A servo motor tilts a robot's wrist through a toothed belt. This is the pulley on the motor's shaft.

- Belt: HTD 5M, 15 mm wide; 32 teeth are needed here for the ratio.
- From the motor's face outward: the belt's middle runs at 26 mm; the shaft is 19 mm across and 30 mm long, with a 6 mm key from 10 to 29 mm and an M5 thread in its end.
- A 6 mm plate lies on the motor's face. Its screw heads, on a 90 mm circle, reach 11 mm.
- A cover closes the room at 49 mm.
- The other pulley keeps the belt from running off outward; this one must stop it toward the motor.
- 8 N m peak at 2725 rpm, reversing; dry and enclosed.
- 300 pulleys a year, and low inertia is welcome.

Aluminium keeps the inertia low, and the belt's pull of 8 / 0.0255 = 314 N is no strain on it. The blank is turned, and 32 round-bottomed grooves are milled along it. It is then anodised against belt wear.

The teeth are 17 mm wide, from 18 to 35 mm off the motor's face. The belt runs from 18.5 to 33.5 mm, so teeth of only its own 15 mm would end at 33 mm, and its edge would hang 0.5 mm over their open end. A 1.5 mm flange on the motor's side, 57 mm across, stops the belt there and stays inside the ring of screw heads. The other side is open, so the belt slips on.

A 34 mm hub reaches back to 9.5 mm, which lengthens the keyway. The bore ends in a 5 mm floor that bears on the shaft's end, with a 5.5 mm hole for an M5 screw. That fixes the pulley's place without shims. Because the keyway is slotted into a blind bore, a groove 3 mm wide at the floor is there for the tool to run out. It is 26 mm across, because the keyway's corners reach 2 × √(12.3² + 3²) = 25.3 mm: in a groove of 25 mm the tool's corners would end their stroke still in metal, and the chips there would not come away. The groove is turned before the keyway is slotted.

The model, in CadQuery:

```python
"""Small pulley. z = 0 is the flange's toothed side, 18 mm off the motor's face, and z points away from the motor."""

import math
import cadquery as cq

lead_in = 0.5

# wrist motor
shaft = 19
shaft_l = 30
key = 6

belt_teeth = 32
belt_pitch = 5
belt_w = 15
belt_y = -162
j5_motor_y = -136

key_depth = 2.8  # DIN 6885 hub keyway on +x
pulley_rim = 1.5
pulley_w = 17  # the belt runs from 0.5 to 15.5
groove_d = 3.2
groove_depth = 2.1
small_pulley_y = belt_y + belt_w / 2 + 0.5
hub_d = 34
hub_h = 7
floor = small_pulley_y - j5_motor_y + shaft_l
above = 5.5 / 2  # ISO 273 medium, for the M5 tip screw
keyway_relief = (26, 3)  # across and wide; the keyway's corners reach 25.3

pulley_r = belt_teeth * belt_pitch / (2 * math.pi) - 0.57  # HTD 5M: the tips lie 0.57 under the pitch line
hole = shaft / 2
back = -pulley_rim - hub_h

pulley_profile = [
    (hole + lead_in, back),
    (hub_d / 2, back),
    (hub_d / 2, -pulley_rim),
    (pulley_r + 3.5, -pulley_rim),
    (pulley_r + 3.5, 0),
    (pulley_r, 0),
    (pulley_r, pulley_w),
    (above + lead_in, pulley_w),
    (above, pulley_w - lead_in),
    (above, floor),
    (hole, floor),
    (hole, back + lead_in),
]

body = cq.Workplane("XZ").polyline(pulley_profile).close().revolve(360, (0, 0, 0), (0, 1, 0))

grooves = (
    cq.Workplane("XY")
    .polarArray(pulley_r - groove_depth + 3, 0, 360, belt_teeth)
    .slot2D(6, groove_d)
    .extrude(pulley_w)
)

keyway = (
    cq.Workplane("XY", origin=(0, 0, back))
    .center((hole + key_depth) / 2, 0)
    .rect(hole + key_depth, key)
    .extrude(floor - back)
)

relief = (
    cq.Workplane("XY", origin=(0, 0, floor - keyway_relief[1]))
    .circle(keyway_relief[0] / 2)
    .extrude(keyway_relief[1])
)

result = body.cut(grooves).cut(keyway).cut(relief)
```
